- Keeps the live and neutral wiring of a 250 V lamp socket off its earthed metal cap, and holds the switch block down.
- Heights from the cap's rim, upwards. The cap's inside measures 31.7 mm across at 7.8, 28.2 at 11.8 and 22.2 at 14.7; its flat crown is at 16.3.
- The switch block's flat top is at 7.1, 30.5 mm in diameter. Terminals and wires need the middle, 27 mm across.
- An earth tag hangs from the crown round the cord's entry: a ring of 13.6 mm diameter with two opposite slanting legs, 4 mm wide. One leg ends in a 6.2 mm pad, whose M3 screw points at the dome and ends 12.4 mm from the axis, at height 12.8. The other leg reaches 9.4 mm from the axis. The legs can keep this part in the cap.
- Load: up to 90 N on the block, if the chain is pulled towards the cap. The pull acts about 24 mm from the axis, so the block also tips; its far edge stands on a ledge about 15 mm from the axis.
- Warm, dry. 500,000 a year.

The space is a domed shell between cap and wiring. Flat board would pleat in it, so I injection-mould the part in flame-retardant nylon with 30 % glass. It opens towards the rim and leaves the mould along the axis.

The outside follows the dome. The wall grows from 0.9 mm at the top hole to 2.3 mm at the rim, where a flat face at 7.15 mm bears on the block over a ring about 1.5 mm wide. Recesses in the block take perhaps a third of that ring, but none of the quarter next to the chain. The pull acts outside the ring, so the block tips about its far edge and presses on that quarter with 90 × (24 + 15) / (14.5 + 15), about 120 N. On 35 mm² that is about 3.4 MPa, which the nylon bears easily.

The top hole, 17 mm across, clears the tag's ring. A slot 4.4 mm wide runs from it down one side, so that the earth screw's end can pass through the wall. The 6.2 mm pad is wider than the slot, and with the leg opposite it keeps the liner from falling out.

CAD program (CadQuery, mm):

```python
"""Cap liner. Its flat rim holds the upper block down. The slot clears the earth screw."""

import cadquery as cq

CAP_H = 16.8
SEAT_Z, SEAT_R, LINER_HOLE_R = 7.15, 13.7, 8.5
LINER_OUTSIDE = [(16, SEAT_Z, 0), (14.2, 11.8, 6.5), (11.2, 14.7, 6.5), (LINER_HOLE_R, 15.8, 0)]
LINER_INSIDE = [(LINER_HOLE_R, 14.9, 0), (10.7, 14, 5.7), (SEAT_R - 0.1, 11.2, 3), (SEAT_R, SEAT_Z, 0)]
DRAFT = 1
PLAY = 0.2
FOOT_W = 4


def plan(points):
    """A closed outline through (x, y, corner radius)."""
    corners = [(x, y) for x, y, _ in points]
    outline = cq.Sketch().polygon(corners + corners[:1])
    for x, y, radius in points:
        if radius:
            corner = cq.selectors.NearestToPointSelector((x, y, 0))
            outline = outline.reset().vertices(corner).fillet(radius)
    return outline.reset()


liner = (
    cq.Workplane("XZ")
    .placeSketch(plan(LINER_OUTSIDE + LINER_INSIDE))
    .revolve(360, (0, 0, 0), (0, 1, 0))
)
slot = (
    cq.Workplane("XY", origin=(SEAT_R / 2, 0, CAP_H))
    .slot2D(SEAT_R - 0.6, FOOT_W + 2 * PLAY)
    .extrude(SEAT_Z - CAP_H, taper=-DRAFT)
)

result = liner.cut(slot)
```
